The air cylinder that tilts a load port's cassette cradle swings about 4° on its rear eye at every stroke, and this part is the axle it swings on. The eye is 16 mm wide with an 8 mm hole and sits midway between two hangers, each 8 mm thick with a reamed 8 mm hole, whose outer faces are 54 mm apart; loose sleeves fill the space between. The cylinder pulls or pushes with up to 165 N, the axle has to come out from one side when the cylinder is changed, and 100 are needed a year for a cleanroom at 20 to 25 °C.

An axle that must come out from one side wants a head at one end and a removable clip at the other. This one is turned in one piece from stainless steel 303 bar, which cuts freely and needs no coating in a cleanroom.

The shank is 7.96 mm in diameter, so it slips into the 8 mm holes with 0.04 mm of play. With 165 N at the middle of the 46 mm between the hangers' centres, it sees 165 × 46 / 4 = 1900 N·mm, or 38 MPa. That is low for this steel, so the eye's own hole can set the diameter.

The head is 11 mm across and 2 mm thick, and bears 1.5 mm all round on the hanger. A groove for an E-clip, 6 mm at its root, begins 54.2 mm from the head. It lies outside both hangers, so the thinner section carries no bending. A 0.5 mm chamfer on the tip helps it through the holes and sleeves.

The model, in build123d:

```python
"""Hanger pin."""

import math
from build123d import *

BREAK = 0.5
PIN_PLAY = 0.02
PIN_HEAD = 2
PIN_BRIM = 1.5
PIN_TAIL = 3
CLIP_PLAY = 0.2
CLIP_GROOVE = 0.75
HANGER_Y = 23
HANGER_T = 8
TILT_CYL = dict(bore=25, stroke=100, tube=26.5, cap_d=30, cap=17, nose_d=22, nose=22, rod=10, neck=28, thread=22, pivot=176, eye_w=16, eye_hole=8, eye=12, port=9.73, port_pitch=0.907, rod_pitch=1.25, cushioned=True)
HANGER_PIN_SIZE = (TILT_CYL["eye_hole"], 2 * HANGER_Y + HANGER_T, 6)


def outline(corners):
    """A sketch of lines through corners (u, v); a corner (u, v, radius) is rounded."""
    points, runs = [Vector(c[:2]) for c in corners], []
    for k, (corner, p) in enumerate(zip(corners, points)):
        if len(corner) == 2:
            runs.append([p])
            continue
        a, b = (points[k - 1] - p).normalized(), (points[(k + 1) % len(points)] - p).normalized()
        half, r = math.radians(a.get_angle(b)) / 2, corner[2]
        runs.append([p + a * (r / math.tan(half)), p + (a + b).normalized() * (r / math.sin(half) - r), p + b * (r / math.tan(half))])
    with BuildSketch() as sketch:
        with BuildLine():
            for run, following in zip(runs, runs[1:] + runs[:1]):
                if len(run) == 3:
                    ThreePointArc(*run)
                if (following[0] - run[-1]).length > 1e-6:
                    Line(run[-1], following[0])
        make_face()
    return sketch.face()


def turned(profile):
    """Revolves corners (r, z) about z."""
    revolve(Plane.XZ * outline(profile), Axis.Z)


def clevis_pin(d, grip, groove):
    """Head on z = 0; the groove for the E-clip lies just beyond the grip."""
    r, head, z = d / 2 - PIN_PLAY, d / 2 + PIN_BRIM, -grip - CLIP_PLAY
    with BuildPart() as pin:
        turned([(0, PIN_HEAD), (head, PIN_HEAD), (head, 0), (r, 0), (r, z), (groove / 2, z), (groove / 2, z - CLIP_GROOVE), (r, z - CLIP_GROOVE), (r, z - PIN_TAIL), (0, z - PIN_TAIL)])
        chamfer(pin.edges().sort_by(Axis.Z)[0], BREAK)
    return pin.part


result = clevis_pin(*HANGER_PIN_SIZE)
```
